A camera drone's nose ends in a flat face 44.6 mm wide, with a notch 34 mm wide that reaches from 4.5 mm below to 4 mm above the centre of a dark panel. The face is split at the notch's upper edge, and again 6.7 mm above the centre; the two pieces above lift off for repair, so only the lowest one, which has the notch, may be glued to. The part frames this panel, which is 41.6 x 12.4 x 1.05 mm with 2.2 mm corners and has a moulding stub up to 0.6 mm high on its back, 10.4 mm to one side of the centre; it hides the notch, and leaves a later sensor a clear view of 25 x 4.5 mm through the panel. It carries no load beyond handling, sees dry weather at 0 to 40 °C, and 60,000 are needed a year.

The panel should sit flush and the notch should disappear, so the bezel is a shallow tray: 44.4 x 15.2 mm, 2 mm thick, moulded in PC-ABS. That is 0.1 mm inside the nose's face on each side.

The recess is 41.8 x 12.6 mm and 1.05 mm deep, which brings the panel level with the rim. The rim is 1.3 mm wide, with a 0.3 mm chamfer outside. Behind the panel, a floor of 0.95 mm gives a ledge to glue it to.

The floor is open over 30.8 x 5.5 mm. This clears the sensor's view and takes the stub on the panel's back, which would otherwise hold the panel off its ledge.

A spigot, 33.6 x 8.1 mm and 1.1 mm long, drops into the notch with 0.2 mm of play and places the bezel while its glue sets. The bezel reaches 7.6 mm above the centre, over both joints in the nose's face, so its glue goes only beside and below the spigot.

The model, in build123d:

```python
"""Nose bezel. Drawn on the nose's face, z pointing forward."""

import math
from build123d import *

DRAFT = 0.6                     # degrees
PLAY = 0.2                      # running fits between mouldings
BEZEL = (44.4, 15.2)
BEZEL_R = 3.6
BEZEL_T = 2.0
WINDOW, WINDOW_T = (41.6, 12.4), 1.0
ADD = Mode.ADD
CUT = Mode.SUBTRACT


def lean(height, draft=DRAFT):
    return abs(height) * math.tan(math.radians(draft))


def rect(x0, x1, y0, y1, r=0):
    return [(x0, y0, r), (x1, y0, r), (x1, y1, r), (x0, y1, r)]


def inset(points, by, least=0):
    """The outline moved inward, by one size or by one for each side. A point's third number is its corner radius, which stays at least so large."""
    n = len(points)
    by = by if isinstance(by, list) else [by] * n
    way = math.copysign(1, sum(points[i - 1][0] * p[1] - p[0] * points[i - 1][1] for i, p in enumerate(points)))
    moved = []
    for i, p in enumerate(points):
        here = Vector(*p[:2])
        a, b = (here - Vector(*points[i - 1][:2])).normalized(), (Vector(*points[(i + 1) % n][:2]) - here).normalized()
        turn = way * a.cross(b).Z
        q = here + (b * by[i - 1] - a * by[i]) / turn
        r = p[2] if len(p) > 2 else 0
        moved.append((q.X, q.Y, r and max(r - math.copysign(1, turn) * min(by[i - 1], by[i]), least, 0.25)))
    return moved


def sketch(points, at=0, on=Plane.XY):
    """A face from an outline with rounded corners."""
    corners, edges = [], []
    for i, p in enumerate(points):
        here, r = Vector(*p[:2], at), p[2] if len(p) > 2 else 0
        a, b = ((Vector(*points[k % len(points)][:2], at) - here).normalized() for k in (i - 1, i + 1))
        half = math.radians(a.get_angle(b)) / 2
        reach = r / math.tan(half)
        corners.append([here + a * reach, here + (a + b).normalized() * (r / math.sin(half) - r), here + b * reach] if r else [here])
    for corner, following in zip(corners, corners[1:] + corners[:1]):
        if len(corner) == 3:
            edges.append(Edge.make_three_point_arc(*corner))
        edges.append(Edge.make_line(corner[-1], following[0]))
    return Face(Wire(edges)).moved(on.location)


def lofted(*levels, on=Plane.XY):
    """A solid through (outline, height) levels."""
    return Solid.make_loft([sketch(points, at, on).outer_wire() for points, at in levels], ruled=True)


def prism(points, start, end, draft=DRAFT, on=Plane.XY):
    """The outline at start, extruded to end and narrowing by the draft."""
    if not draft:
        return Solid.extrude(sketch(points, start, on), on.z_dir * (end - start))
    return lofted((points, start), (inset(points, lean(end - start, draft)), end), on=on)


def pad(points, start, end, draft=DRAFT, on=Plane.XY, mode=ADD):
    add(prism(points, start, end, draft, on), mode=mode)


def pocket(points, mouth, floor, draft=DRAFT, on=Plane.XY):
    pad(points, mouth, floor, draft, on, CUT)


(w, h), floor = BEZEL, BEZEL_T - WINDOW_T - 0.05
with BuildPart() as bezel:
    with BuildSketch():
        RectangleRounded(w, h, BEZEL_R)
    extrude(amount=BEZEL_T)
    chamfer(bezel.faces().sort_by(Axis.Z)[-1].edges(), 0.3)
    with BuildSketch(Plane.XY.offset(floor)):
        RectangleRounded(WINDOW[0] + PLAY, WINDOW[1] + PLAY, BEZEL_R - 1.3)
    extrude(amount=BEZEL_T, mode=CUT)
    pad(rect(-16.8, 16.8, -4.3, 3.8, 1), 0, -1.1, 2)        # spigot in the shell's notch
    pocket(rect(-15.4, 15.4, -3, 2.5, 1), -2, BEZEL_T, 0)

result = bezel.part
```
